Between two 3 mm hub plates whose inner faces are 51 mm apart, a 40 mm arm tube (±0.05) has to be held midway, so that it can be released from above with the plates in place. Measured outward from the tube's inner end, each plate has a 10.1 mm round hole at 10 mm and a slot 10.1 wide and 11.1 long at 82 mm, with 4.5 mm holes 18.5 mm to each side of both. The upper plate also has 8.5 mm tool openings at the same stations, 28 mm to the left as one looks outward along the arm, and the tube has a 4.3 mm hole on top, 10 mm from its end, to set its angle. A rotor lifts 128 N at 1160 mm from the tube's end, twice that in gusts. A 20 mm cable bundle leaves by the tube's end; 600 are made a year for outdoor use.

Releasing the tube from above calls for a slit sleeve with vertical pinch bolts. It is milled from 6061-T6, bored to 40.1 mm, slit last and anodised.

The plates take the arm's moment as opposite forces in their own planes. With 54 mm between their middles, that is 128 x (1160 - 10) / 54 = 2.7 kN each in hover. Two flanges, 12 mm thick, fill the 51 mm between the plates, while the sleeve between them is only 45 mm across.

Each flange has 10 mm spigots above and below, so the plates are loaded on large round faces and the eight M4 screws only hold them on. Two M4 bolts close the 1.5 mm slit under the tool openings. A threaded hole through the upper inner spigot takes a key screw into the tube's hole. The tube stops on a 2 mm shoulder, whose 36 mm opening passes the cables.

The model, in build123d:

```python
"""Root clamp. A slit sleeve along x that takes the arm's moment, and passes it to both plates by the spigots on its flanges"""

from build123d import *

SIDES = (1, -1)
M3, M4, M5 = 3, 4, 5
CLEAR = {M3: 3.4, M4: 4.5, M5: 5.5}
SPOT_D = {M3: 6.5, M4: 7.5}  # seats for heads and nuts
LEAD_IN = 0.4
TUBE_PLAY = 0.1  # of a bored sleeve on its tube, which is ground to +-0.05, until the pinch screws close it
SLIT = 1.5
ROOT_R = 5.5  # where the pinch lug leaves a flange
ARM_D = 40
ARM_BORE = ARM_D + TUBE_PLAY
SLEEVE_R = 22.5
DECK = 25.5  # to each plate's inner face
CLAMP_L, CLAMP_SHOULDER, CLAMP_WAY_D = 90, 2, 36  # root clamp, with x from its inner end
FLANGE_AT, FLANGE_T, FLANGE_W, FLANGE_BOLT = (12, 84), 12, 46, 18.5
CLAMP_LUG_W, CLAMP_LUG_Y, CLAMP_PINCH_Y = 16, 33, 28
SPIGOT_D = 10
SPIGOT_H = 2.8
POST_TAP_DEPTH = 9
UP = (Align.CENTER, Align.CENTER, Align.MIN)


def near(shapes, *points):
    """The vertex or edge next to each point."""
    return [shapes.sort_by_distance(point)[0] for point in points]


def lead_in(radius):
    """The cone that chamfers a bore's mouth; the bore runs along +z from z = 0."""
    with BuildPart() as cone:
        Cone(radius + LEAD_IN, radius - LEAD_IN, 2 * LEAD_IN, align=UP)
    return cone.part


FLANGE_HOLES = [(x, s * FLANGE_BOLT) for x in FLANGE_AT for s in SIDES]
CLAMP_PINCHES = [(x, CLAMP_PINCH_Y) for x in FLANGE_AT]


def flange_section():
    """Across a root clamp: square between the plates, with the pinch lug on one side."""
    with BuildSketch() as section:
        Rectangle(FLANGE_W, 2 * DECK)
        Rectangle(CLAMP_LUG_Y, CLAMP_LUG_W, align=(Align.MIN, Align.CENTER))
        fillet(near(section.vertices(), *[(FLANGE_W / 2, s * CLAMP_LUG_W / 2) for s in SIDES]), ROOT_R)
    return section.sketch


with BuildPart() as clamp:
    with BuildSketch(Plane.YZ):
        Circle(SLEEVE_R)
    extrude(amount=CLAMP_L)
    for x in FLANGE_AT:
        with BuildSketch(Plane.YZ.offset(x)):
            add(flange_section())
        extrude(amount=FLANGE_T / 2, both=True)
        with Locations((x, 0, 0)):
            Cylinder(SPIGOT_D / 2, 2 * (DECK + SPIGOT_H))
    chamfer([edge for end in (0, -1) for edge in clamp.edges().group_by(Axis.Z)[end]], LEAD_IN)
    with Locations(Plane.YZ.offset(CLAMP_L)):
        Hole(ARM_BORE / 2, CLAMP_L - CLAMP_SHOULDER)
        Hole(CLAMP_WAY_D / 2)
    with Locations(-Plane.YZ.offset(CLAMP_L)):
        add(lead_in(ARM_BORE / 2), mode=Mode.SUBTRACT)
    with Locations(*[Plane((x, y, s * DECK), z_dir=(0, 0, s)) for x, y in FLANGE_HOLES for s in SIDES]):
        Hole(M4 / 2, POST_TAP_DEPTH)
    with Locations((FLANGE_AT[0], 0, 0)):
        Cylinder(M4 / 2, 2 * DECK, align=UP, mode=Mode.SUBTRACT)
    with Locations(*[(x, y, CLAMP_LUG_W / 2) for x, y in CLAMP_PINCHES]):
        Cylinder(SPOT_D[M4] / 2, DECK, align=UP, mode=Mode.SUBTRACT)
        Hole(CLEAR[M4] / 2, CLAMP_LUG_W / 2)
        Hole(M4 / 2)
    Box(CLAMP_L, CLAMP_LUG_Y, SLIT, align=(Align.MIN, Align.MIN, Align.CENTER), mode=Mode.SUBTRACT)

result = clamp.part
```
